We need a window in the roof of a small drone, so that the pilot sees the board's status lights glow blue. The lights sit at z 40, well below the roof.

The roof opening is a slot with round ends, 17.6 × 4.8 mm at z 50.6, its long side fore and aft. Take its centre as x = 0, y = 0. The outer surface must run on flush: its crown falls from z 53.8 at y −7.9 to z 52.7 at y 8.1.

Two pegs of 1.8 mm come down from the roof at x ±5.3, y 0. The button's eyes fill them from z 51.85 to 50.6. The window goes on next, and the pegs are then headed over by heat at z 49.55. Fingers will press on it. Quantity: 300,000 a year.

Light has to pass and fingers will push, so I mould it in blue polycarbonate, clear enough to glow and tough enough not to crack.

The lens is 17.4 × 4.6 mm, which leaves 0.1 mm all round in the opening. Its top is cut to the roof's own curve, so no edge stands up. Underneath, a pocket rises to z 51.5. It keeps the walls near 1 mm and leaves 1.2 to 2.3 mm under the sloping crown, where a solid block would sink as it cools.

An ear on each side, 1.05 mm thick, fills the space between the button's eyes and the peg heads. Its 2 mm hole slips over the 1.8 mm peg. The ears are wider than the opening, so the window can't be pulled out upwards. They stay hidden, so the gate goes there. A plain two-plate mould makes the part.

CAD program (build123d, mm):

```python
"""Status window. Its centre lies at x = 0, y = 8.9 here, so add 8.9 to each y in the brief; x and z are the same."""

import functools
import math
from build123d import *

STOUT_WALL = 1.25
CLEAR_WALL = 1.05
DRAFT = 1.0
SIDES = (1, -1)
ROOF_ROWS = [(-63, 47.3, 15.6, 46.7, 16), (-47, 50.6, 15.6, 50.1, 17), (-31, 52.8, 15.5, 52.3, 21), (-15, 53.9, 15.3, 53.4, 25),
             (1, 53.8, 14.9, 53.3, 43), (17, 52.7, 14.0, 52.2, 52), (33, 50.6, 11.7, 50.1, 52), (54, 46.8, 7.5, 46.3, 50)]
BUTTON_TOP = 54
WINDOW_Y, WINDOW_SIZE = 8.9, (17.4, 4.6)
BUTTON_SEAT = 51.85
PEG_X = 5.3
PEG_HOLE = 2
WINDOW_SEAT = BUTTON_SEAT - STOUT_WALL
STAKE_Z, EYE_R = WINDOW_SEAT - CLEAR_WALL, PEG_HOLE / 2 + STOUT_WALL


def lean(height, angle=DRAFT):
    return height * math.tan(math.radians(angle))


def oblong(a, b, width):
    """A slot between two centres."""
    a, b = Vector(a), Vector(b)
    with BuildSketch() as plan:
        with Locations((a + b) / 2):
            SlotCenterToCenter((b - a).length, width, rotation=math.degrees(math.atan2((b - a).Y, (b - a).X)))
    return plan.sketch


def drafted(plan, z0, z1, angle=DRAFT, at=None):
    """The plan extruded from z0, narrowing toward z1; it has its drawn size at the level at, else at z0."""
    way = math.copysign(1, z1 - z0)
    with BuildPart() as solid:
        extrude(Pos(0, 0, z0) * plan, amount=abs(z1 - z0), dir=(0, 0, way))
        if angle:
            draft([f for f in solid.faces() if abs(f.normal_at().Z) < 0.5], Plane((0, 0, z0 if at is None else at), z_dir=(0, 0, way)), angle)
    return solid.part


@functools.cache
def roof(inset=0.0):
    """All that lies under the crown and the two side facets."""
    with BuildPart() as solid:
        for y, crown, x, z, slope in ROOF_ROWS:
            x, z = x - lean(inset, slope / 2), z - inset * 1.03
            crown -= inset * (1.2 if crown > BUTTON_TOP - 0.5 else 1.03)  # the roof is stouter round the button
            edge = z - lean(31 - x, slope)
            with BuildSketch(Plane.XZ.offset(-y)):
                with BuildLine():
                    ThreePointArc((-x, z), (0, crown), (x, z))
                    Polyline((x, z), (31, edge), (31, 8), (-31, 8), (-31, edge), (-x, z))
                make_face()
        loft()
    return solid.part


def window_plan(more=0.0):
    half = (WINDOW_SIZE[0] - WINDOW_SIZE[1]) / 2
    return oblong((0, WINDOW_Y - half), (0, WINDOW_Y + half), WINDOW_SIZE[1] + 2 * more)


with BuildPart() as window:
    add(drafted(window_plan(), STAKE_Z, 56, at=WINDOW_SEAT))
    add(roof(), mode=Mode.INTERSECT)
    with BuildSketch(Plane.XY.offset(STAKE_Z)):  # ears
        add(oblong((-PEG_X, WINDOW_Y), (PEG_X, WINDOW_Y), 2 * EYE_R))
        with Locations(*[(s * PEG_X, WINDOW_Y) for s in SIDES]):
            Circle(PEG_HOLE / 2, mode=Mode.SUBTRACT)
    extrude(amount=CLEAR_WALL)
    add(drafted(window_plan(-CLEAR_WALL - 0.05), STAKE_Z, WINDOW_SEAT + 0.9), mode=Mode.SUBTRACT)

result = window.part
```
